One piece, used on both ends of a twelve-tooth stator core, must keep the winding off the steel and shape it. Heights are from the core's end face.

- Core: bore 29 mm; teeth 3.8 mm wide from 15.5 to 21.7 mm out; slot openings 1.6 mm; two 1.5 mm holes at radius 23.2 mm, opposite each other, behind teeth.
- Wire: 0.335 mm, 68 turns a tooth, laid by a needle through the openings.
- Slot liners, 0.2 mm thick, cover the steel inside the slots. They stand 2.2 mm out of the core at each end, and pass through this piece's slots.
- Twelve terminal pins, 0.8 mm thick, start 3.6 mm up. Each stands 22.7 mm out along its tooth and 2.5 mm beside its middle, toward the slot that a pair of teeth shares.
- A ring-shaped circuit board rests 9 mm up.
- Round one end, the housing's bore is 49 mm. The rotor is 28 mm across.

The copper reaches 150 °C on a 460 V drive, and epoxy is poured round everything. We need 6,000 a year.

At 150 °C thin walls must stay stiff under wire tension, so I mould it in PPS with 40% glass.

A 2.2 mm plate follows the core's shape, from 29.2 to 48.6 mm across, so it never reaches the rotor or the housing. Two tapered pegs place it. Over each tooth a saddle rises to 3 mm with 0.7 mm corners, about two wire diameters, so the wire bends without a sharp edge. Lips to 4.7 mm and back walls to 6 mm hold the coil between them. Six posts carry the board at 9 mm.

The pin holes are 0.84 mm wide and 2.4 mm deep. The pins are glued, because a press fit would split this brittle wall.

The mould parts on the face that lies on the core, and the lips, back walls and posts above have 0.5° of draft. The gate lies in a flat on the rim, 0.7 mm inside the housing's bore, so its stub can't foul the housing.

The part in CadQuery (millimetres):

```python
"""End insulator."""

from math import cos, radians, sin, tan
import cadquery as cq

EDGE = 0.3
TEETH = 12
STATOR_BORE, TOOTH_W, SHOE_X, YOKE_X, SLOT_OPENING, PUNCH_R = 29, 3.8, 15.5, 21.7, 1.6, 0.25  # the winding needle passes the opening
PEG_R, PEG_HOLE, PEG_PLAY, PEG_L = 23.2, 1.5, 0.1, 1.5
INSULATOR_D, INSULATOR_BORE, INSULATOR_T, INSULATOR_DRAFT, SADDLE_H, SADDLE_R = 48.6, 29.2, 2.2, 0.5, 3, 0.7
GATE_FLAT_X = 23.8  # a flat on the rim keeps the gate's vestige clear of the housing's shoulder
LEDGE, LIP_W, LIP_H, BACK_W, BACK_T, BACK_H, POST_W, POST_H = 0.05, 5.6, 4.7, 8.6, 2, 6, 1.7, 9
TERMINAL_D = 0.8
TERMINAL_PLAY = 0.04
TERMINAL_SUNK = 2.4
TERMINAL_SIDE = 2.5


def polar(r, angle):
    return (r * cos(radians(angle)), r * sin(radians(angle)))


def circle_of(r, count, first=0):
    return [polar(r, first + 360 * k / count) for k in range(count)]


def spun(x, y, angle):
    return (x * cos(radians(angle)) - y * sin(radians(angle)), x * sin(radians(angle)) + y * cos(radians(angle)))


TOOTH_PITCH = 360 / TEETH
HALF_PITCH = TOOTH_PITCH / 2
SLOT_SLOPE, SLOT_COS = tan(radians(HALF_PITCH)), cos(radians(HALF_PITCH))
SLOT_ANGLES = [k * TOOTH_PITCH for k in range(TEETH)]
TOOTH_ANGLES, PAIR_ANGLES = [angle + HALF_PITCH for angle in SLOT_ANGLES], SLOT_ANGLES[1::2]
PEG_SPOTS = circle_of(PEG_R, 2, TOOTH_ANGLES[0])
TERMINAL_X = YOKE_X + BACK_T / 2
PAIR_SIDES = (-1, 1)  # the first and the second tooth of a pair
PAIR_TERMINALS = [spun(TERMINAL_X, -side * TERMINAL_SIDE, side * HALF_PITCH) for side in PAIR_SIDES]
TERMINAL_SPOTS = [spun(x, y, angle) for angle in PAIR_ANGLES for x, y in PAIR_TERMINALS]


def lane_edge(x):
    """How far the needle's lane lies from a tooth's middle, at x along the tooth."""
    return x * SLOT_SLOPE - SLOT_OPENING / 2 / SLOT_COS


def slot_corners(end_x):
    """Round a slot that points to +x: from end_x on the lane's edge past shoe, flank and yoke to the other edge."""
    flank = TOOTH_W / 2
    side = [spun(x, y, -HALF_PITCH) for x, y in ((SHOE_X, lane_edge(SHOE_X)), (SHOE_X, flank), (YOKE_X, flank))]
    side = [(end_x, side[0][1]), *side]
    return [*side, (YOKE_X / SLOT_COS, 0), *[(x, -y) for x, y in side[::-1]]]


def turned(shape, angle):
    return shape.rotate((0, 0, 0), (0, 0, 1), angle)


def slotted_ring(outside, bore, thickness):
    ring = cq.Workplane("XY").circle(outside / 2).circle(bore / 2).extrude(thickness)
    slot = (
        cq.Workplane("XY")
        .polyline(slot_corners(STATOR_BORE / 2 - 1.5))
        .close()
        .extrude(thickness)
        .edges("|Z and (not <X)")
        .fillet(PUNCH_R)
    )
    for angle in SLOT_ANGLES:
        ring = ring.cut(turned(slot, angle))
    return ring


def insulator_body():
    """z = 0 lies on the stack. Each tooth has a saddle for the wire between a lip and a back wall; six posts carry the board."""
    body = slotted_ring(INSULATOR_D, INSULATOR_BORE, INSULATOR_T)
    for inner, outer, width, top in ((INSULATOR_BORE / 2, SHOE_X, LIP_W, LIP_H), (YOKE_X, YOKE_X + BACK_T + LEDGE, BACK_W, BACK_H)):
        walls = (
            cq.Workplane("XY", origin=(0, 0, INSULATOR_T))
            .polarArray((inner + outer) / 2, HALF_PITCH, 360, TEETH)
            .rect(outer - inner - 2 * LEDGE, width)
            .extrude(top - INSULATOR_T, taper=INSULATOR_DRAFT)
        )
        body = body.union(walls)
    saddle = (
        cq.Workplane("XY")
        .box(YOKE_X - SHOE_X + 2 * EDGE, TOOTH_W - 2 * LEDGE, SADDLE_H - EDGE, centered=(False, True, False))
        .edges("|X")
        .fillet(SADDLE_R)
        .translate((SHOE_X - EDGE, 0, EDGE))
    )
    for angle in TOOTH_ANGLES:
        body = body.union(turned(saddle, angle))
    post = (
        cq.Workplane("XY", origin=(TERMINAL_X, -TERMINAL_SIDE, BACK_H))
        .rect(POST_W, POST_W)
        .extrude(POST_H - BACK_H, taper=INSULATOR_DRAFT)
    )
    for angle in TOOTH_ANGLES[::2]:
        body = body.union(turned(post, angle))
    return body


draft = radians(INSULATOR_DRAFT)
gate_flat = (
    cq.Workplane(cq.Plane(origin=(0, 0, 0), xDir=(0, 1, 0), normal=(cos(draft), 0, sin(draft))))
    .workplane(offset=GATE_FLAT_X)
    .rect(INSULATOR_D, INSULATOR_D)
    .extrude(INSULATOR_T)
)
peg = cq.Solid.makeCone((PEG_HOLE - EDGE) / 2, (PEG_HOLE - PEG_PLAY) / 2, PEG_L, pnt=cq.Vector(0, 0, -PEG_L))
pegs = cq.Workplane("XY").pushPoints(PEG_SPOTS).eachpoint(lambda loc: peg.moved(loc))
terminal_holes = (
    cq.Workplane("XY", origin=(0, 0, BACK_H - TERMINAL_SUNK))
    .pushPoints(TERMINAL_SPOTS)
    .circle((TERMINAL_D + TERMINAL_PLAY) / 2)
    .extrude(TERMINAL_SUNK)
)

result = insulator_body().cut(gate_flat).union(pegs).cut(terminal_holes)
```
